Behind the motor's rear bracket sit a brake and an encoder board that need a dust cover. Take the bracket's gasket face as zero.

A round land, 63.4 mm across and 3 high, centres the cover. The brake is 60 across and ends at 33; the encoder board is 52 across, with screw heads up to 51. Wires run along the top and need a way 13 wide up to 35 above the axis. The encoder lead leaves upward there through a rubber grommet, centred 5.4 from zero. Its arched neck is 9.1 wide with a flat foot toward the bracket, and its groove takes a wall of up to 2.2.

M3 threads lie at (35.5, 21.5) from the axis and every 90° from there. The gasket is 1.5 thick and should be squeezed to 1.0. M4 screw heads, 7 across, stand at the mirrored places. Stay inside the 80 mm square frame and end before 72. Parts nearby reach 100 °C; 20,000 a year.

A deep cup with a side channel is a moulding job at this volume. PA6-GF30 V0 keeps its shape beside a 100 °C bracket and resists flame.

The 64 mm bore drops over the land with 0.3 mm all round. Walls are 2 mm, which also suits the grommet's groove. With 1° of draft the bore still clears the brake's far edge by about 1.4 mm. The cover ends 56 mm behind the bracket face, which leaves 3 mm over the encoder's screw heads.

A duct 19 mm wide rises to 39.5 mm above the axis for the wires. Its arched notch opens toward the bracket, so the grommet, already on its lead, slides in from the joint and is trapped there.

The rim is 3 mm thick, with an ear at each M3 screw. Under each ear a 1 mm foot meets the bracket. It stops the screw from crushing the gasket and sets the squeeze to a third.

CAD program (build123d, mm):

```python
"""Rear cover.

z runs back from the rim's underside, 1 mm behind the bracket's gasket face, on which the feet stand at z = -1; y is up.
BRACKET_END and COVER_END count from the motor's mounting face.
"""

import math
from build123d import *

CLEAR = {2.5: 2.9, 3: 3.4, 4: 4.5}
MOULD_DRAFT = 1
TIE_OUT = 35.5
TIE_SIDE = 21.5
BRACKET_END = 98
GASKET_SET = 1
COVER_Z = BRACKET_END + GASKET_SET
COVER_END, COVER_WALL, COVER_BORE, COVER_RIM_D, COVER_RIM_T, EAR_R = 154, 2, 64, 72, 3, 3.8
DUCT_W, DUCT_TOP = 19, 39.5
GROMMET_R = 4.4
TIES = [(TIE_OUT, -TIE_SIDE), (TIE_SIDE, TIE_OUT), (-TIE_OUT, TIE_SIDE), (-TIE_SIDE, -TIE_OUT)]
COVER_SCREWS = [(-x, y) for x, y in TIES]
FROM_TOP = (Align.CENTER, Align.CENTER, Align.MAX)


def slope(degrees):
    return math.tan(math.radians(degrees))


def outline(corners, plane=Plane.XY):
    """A closed sketch through corners (x, y) or (x, y, radius)."""
    with BuildSketch() as sketch:
        Polygon(*[c[:2] for c in corners], align=None)
        for radius in sorted({c[2] for c in corners if len(c) > 2 and c[2]}):
            rounded = [Vector(c[:2]) for c in corners if c[2:] == (radius,)]
            fillet([v for v in sketch.vertices() if any((Vector(v) - p).length < 1e-6 for p in rounded)], radius)
    face = sketch.face()
    return plane * (face if face.normal_at().Z > 0 else -face)


def panel(x0, x1, y0, y1, z=0, r=0):
    return outline([(x0, y0, r), (x1, y0, r), (x1, y1, r), (x0, y1, r)], Plane.XY.offset(z))


def cover_section(inset, z):
    """The round cover with the duct for the leads along its top."""
    with BuildSketch(Plane.XY.offset(z)) as sketch:
        Circle(COVER_BORE / 2 + COVER_WALL - inset)
        add(panel(inset - DUCT_W / 2, DUCT_W / 2 - inset, 0, DUCT_TOP - inset, r=3.6 - inset))
    return sketch.sketch.face()


def cover_rim(ears):
    with BuildSketch() as sketch:
        Circle(COVER_RIM_D / 2)
        add(panel(-DUCT_W / 2 - 2, DUCT_W / 2 + 2, 0, DUCT_TOP, r=2))
        for screw in ears:
            SlotCenterPoint((0, 0), screw, 2 * EAR_R)
    return sketch.sketch.face()


def grommet_notch(plane):
    """An arch that opens toward the joint face; its flanks have draft."""
    foot = GROMMET_R + GROMMET_R * slope(2 * MOULD_DRAFT)
    with BuildSketch() as sketch:
        with BuildLine():
            Polyline((-GROMMET_R, GROMMET_R), (-foot, 0), (-foot, -1), (foot, -1), (foot, 0), (GROMMET_R, GROMMET_R))
            ThreePointArc((GROMMET_R, GROMMET_R), (0, 2 * GROMMET_R), (-GROMMET_R, GROMMET_R))
        make_face()
    face = sketch.face()
    return plane * (face if face.normal_at().Z > 0 else -face)


length = COVER_END - COVER_Z
lean = slope(MOULD_DRAFT)
with BuildPart() as cover:
    loft([cover_section(0, 0), cover_section(length * lean, length)], ruled=True)
    chamfer(cover.faces().sort_by(Axis.Z)[-1].edges(), 0.8)
    extrude(cover_rim(COVER_SCREWS), COVER_RIM_T)
    loft([cover_section(COVER_WALL, 0), cover_section(COVER_WALL + (length - COVER_WALL) * lean, length - COVER_WALL)], ruled=True, mode=Mode.SUBTRACT)
    with Locations(*COVER_SCREWS):
        Cone(EAR_R - 0.3, EAR_R - 0.2, GASKET_SET, align=FROM_TOP)
        Hole(CLEAR[3] / 2)
    # Notch for the grommet of the encoder lead
    extrude(grommet_notch(Plane.XZ.offset(-DUCT_TOP - 1)), COVER_WALL + 2, mode=Mode.SUBTRACT)

result = cover.part
```
